This compound gear passes the torque to the output wheel of a lock's gearmotor. It turns at 170 rpm on a fixed 1 mm pin and stands on the 1.9 mm collar of another gear, z = 0.

A 9-tooth steel pinion, module 0.3, at 6.6 mm centres on one side drives it with a 35:9 reduction; that pinion's teeth are free from z = 2.0 to 3.5, above a crown almost 7 mm across. On the opposite side, at 8.2 mm, it drives a 30-tooth zinc wheel, module 0.4, from z = 0 to 2.0, with a reduction of 30:11. That wheel's shaft continues upward with a shoulder 4.65 mm across. A fixed conical boss, 2 mm across at its tip, ends the float at z = 3.3. At stall the two meshes carry 8.5 and 18 N, and a hard stop about doubles both. Make 200,000 a year, for greased indoor use.

Its wheel is the most highly stressed in the drive: I estimate 141 MPa at the tooth roots at stall and 282 MPa on impact, still to be tested. Sintered 42CrMo4 yields at 400 MPa without hardening, so a hardening step and its distortion are avoided. Moulding from metal powder brings both toothings and the bore out of one mould half, so they run true to each other.

- The pinion has 11 teeth of module 0.4 and runs up to the wheel at z = 2.5.
- The wheel has 35 teeth, is 1 mm wide and lies 0.5 mm above both the zinc wheel and the crown.
- At 11.04 mm over the tips, it passes the output shaft's shoulder with about 0.35 mm to spare.
- The top is sunk by 0.4 mm. The fixed boss reaches into it and leaves 0.2 mm of float, and the three gates break off there below the face.
- The bore is 1.04 mm and 3.1 mm long.

The model, in FreeCAD:

```python
"""Third gear. Pinion of stage 4 below, wheel of stage 3 above."""

import FreeCAD as App
import Part
from FreeCAD import Vector
from math import acos, atan2, cos, pi, radians, sin, sqrt, tan

SEAM_Z = 14
STAGE_3 = 0.3, 9, 35
STAGE_4 = 0.4, 11, 30
FORM_3 = 0.3, 1.35, 0.9
FORM_4 = 0.15, 1.3, 0.75
PRESSURE_ANGLE = 20
TIP_CLEARANCE, ROOT_ROUND = 0.3, 0.45  # in modules
BACKLASH = 0.07  # comes off the wheels
FACE_1, FACE_2, FACE_3, FACE_4 = 0.8, 1.1, 1, 2  # widths of the wheels
FIRST_GAP, GEAR_GAP = 0.6, 0.5  # between wheels that overlap: end float, tilt and the heights' tolerances
GEAR_BORE = 1.04
DECK_Z, DECK_T = SEAM_Z, 0.8  # the plate under the gears; heights named ..._Z are measured from the case's underside, the model's own from the gear's lower face
THRUST_PAD = 0.3
DECK_TOP_Z = DECK_Z + DECK_T
FIRST_Z = DECK_TOP_Z + THRUST_PAD
SECOND_Z = FIRST_Z + FACE_1 + FIRST_GAP
THIRD_Z = SECOND_Z + FACE_2 + GEAR_GAP
THIRD_WHEEL_Z = THIRD_Z + FACE_4 + GEAR_GAP
GEARS_TOP_Z = THIRD_WHEEL_Z + FACE_3
WEB_R, WEB_DEPTH = 4.2, 0.4  # the third gear's top is sunk for its gates and the cover's boss
THIRD_HUB_Z = GEARS_TOP_Z - WEB_DEPTH


def polar(radius, angle):
    return Vector(radius * cos(angle), radius * sin(angle), 0)


def lean(height, angle):
    """How far a drafted wall moves over its height."""
    return height * tan(radians(angle))


def turned(*corners):
    """The solid of revolution about z of an outline of (radius, z) corners."""
    points = [Vector(r, 0, z) for r, z in corners]
    face = Part.Face(Part.makePolygon(points + points[:1]))
    return face.revolve(Vector(0, 0, 0), Vector(0, 0, 1), 360)


def involute(angle):
    return tan(angle) - angle


def half_tooth(radius, module, teeth, shift, backlash):
    """Half the angle that an involute tooth takes up at this radius."""
    pressure = radians(PRESSURE_ANGLE)
    base = module * teeth / 2 * cos(pressure)
    return (pi / 2 + 2 * shift * tan(pressure) - backlash) / teeth + involute(pressure) - involute(acos(min(base / radius, 1)))


def spline(points):
    curve = Part.BSplineCurve()
    curve.interpolate(points)
    return curve.toShape()


def toothed(flank, root, teeth):
    """A gear's outline with a tooth on +x, from one flank's (radius, half angle) points and the root radius."""
    pitch = 2 * pi / teeth
    (foot, foot_angle), (tip, tip_angle) = flank[0], flank[-1]
    edges = []
    for at in (k * pitch for k in range(teeth)):
        edges += [
            spline([polar(r, at - a) for r, a in flank]),
            Part.Arc(polar(tip, at - tip_angle), polar(tip, at), polar(tip, at + tip_angle)).toShape(),
            spline([polar(r, at + a) for r, a in reversed(flank)]),
            Part.Arc(polar(foot, at + foot_angle), polar(root, at + pitch / 2), polar(foot, at + pitch - foot_angle)).toShape(),
        ]
    return Part.Face(Part.Wire(edges))


def undercut(radius, module, teeth, shift, depth):
    """Half the angle that a tooth keeps at this radius when a rack's corner, depth below the pitch circle, has rolled past it."""
    pitch_r = module * teeth / 2
    along = sqrt(radius ** 2 - (pitch_r - depth) ** 2)
    corner = module * pi / 4 + (module * shift + depth) * tan(radians(PRESSURE_ANGLE))
    return (corner + along) / pitch_r - atan2(along, pitch_r - depth)


def tip_radius(module, teeth, addendum):
    return module * (teeth / 2 + addendum)


def spur(module, teeth, shift, addendum, mate_addendum, backlash):
    """Involute teeth with round roots, relieved below the base circle for the mate's tips."""
    base = module * teeth / 2 * cos(radians(PRESSURE_ANGLE))
    tip, root = tip_radius(module, teeth, addendum), module * (teeth / 2 - mate_addendum - TIP_CLEARANCE)
    foot = root + ROOT_ROUND * module
    flank = [(r, half_tooth(r, module, teeth, shift, backlash / module)) for r in (foot + (tip - foot) * k / 7 for k in range(8))]
    relieved = [(r, min(a, undercut(r, module, teeth, shift, module * mate_addendum)) if r < base else a) for r, a in flank]
    return toothed(relieved, root, teeth)


def pinion_outline(stage, form):
    return spur(stage[0], stage[1], form[0], form[1], form[2], 0)


def wheel_outline(stage, form):
    return spur(stage[0], stage[2], -form[0], form[2], form[1], BACKLASH)


def gear_bore(bottom, top):
    """A compound gear's running bore, chamfered at both ends."""
    r, edge = GEAR_BORE / 2, 0.08
    return turned((0, bottom), (r + edge, bottom), (r, bottom + edge), (r, top - edge), (r + edge, top), (0, top))


def sunk_top():
    """What is cored out of the third gear's top face."""
    return Part.makeCone(WEB_R - lean(WEB_DEPTH, 30), WEB_R, WEB_DEPTH, Vector(0, 0, THIRD_HUB_Z - THIRD_Z))


wheel = THIRD_WHEEL_Z - THIRD_Z
gear = pinion_outline(STAGE_4, FORM_4).extrude(Vector(0, 0, wheel))
outline = wheel_outline(STAGE_3, FORM_3).translated(Vector(0, 0, wheel))
gear = gear.fuse(outline.extrude(Vector(0, 0, FACE_3)))
gear = gear.cut(sunk_top())
gear = gear.cut(gear_bore(0, THIRD_HUB_Z - THIRD_Z))

result = gear
Part.show(result)
```
